Hold down a sealed battery, 151 x 65 x 94 mm and 2.45 kg, in a robot that may be bumped or fall over; count on 72 N upward. The battery lies on foam with its underside 5 mm above the flat seat that this part shares, and M4 screws come up through that seat 86 mm either side of the middle, with lock nuts on top. Foam 5 mm thick goes between this part and the battery's top and should be squeezed by 1.4 mm; foam 3 mm thick goes at each end and should be squeezed by 0.8 mm. Two insulated terminals near one end of the top leave 34 mm free between them. The battery must come out from above. One goes in each robot, 20 a year.

A bridge over the battery's long side needs only the two screws and lifts away upward. I fold it from a 25 mm wide strip of 1.5 mm 5052-H32, which passes between the terminals with 4.5 mm on each side.

The top spans 155.4 mm inside. With 72 N spread over it, the moment is 72 x 155 / 8 = 1,400 N mm, and the stress 1,400 / 9.4 = 149 MPa, below the sheet's yield of about 190 MPa.

Its underside stands 102.6 mm above the seat and its legs 2.2 mm from the battery's ends, which sets the squeeze on both foams. The feet reach 186 mm overall, so that the nuts sit flat, clear of the bends. They are folded before the legs.

CAD program (CadQuery, mm):

```python
"""Battery strap."""

import cadquery as cq

SHEET = 1.5
BEND_R = 2
BATTERY = (151, 65, 94)
PAD = (140, 25, 5)
PAD_SQUEEZE = 1.4
BATTERY_PLAY = 2.2
CARRIER_W = 186
STRAP_SCREWS = [(86, 0), (-86, 0)]


def round_corners(body, spots, r):
    """Rounds the bend edges that run along Y through the given (x, z) spots."""
    edges = [
        body.edges("|Y").edges(cq.selectors.NearestToPointSelector((px, 0, pz))).val()
        for px, pz in spots
    ]
    return body.newObject(edges).fillet(r)


x, top = BATTERY[0] / 2 + BATTERY_PLAY, BATTERY[2] + 2 * PAD[2] - PAD_SQUEEZE
x_out, top_out = x + SHEET, top + SHEET

near = [(-CARRIER_W / 2, 0), (-x, 0), (-x, top), (x, top), (x, 0), (CARRIER_W / 2, 0)]
far = [
    (-CARRIER_W / 2, SHEET),
    (-x_out, SHEET),
    (-x_out, top_out),
    (x_out, top_out),
    (x_out, SHEET),
    (CARRIER_W / 2, SHEET),
]

strap = cq.Workplane("XZ").polyline(near + far[::-1]).close().extrude(PAD[1] / 2, both=True)
strap = round_corners(strap, [far[1], near[2], near[3], far[4]], BEND_R)
strap = round_corners(strap, [near[1], far[2], far[3], near[4]], BEND_R + SHEET)

screws = cq.Workplane("XY").pushPoints(STRAP_SCREWS).circle(4.5 / 2).extrude(SHEET)
result = strap.cut(screws)
```
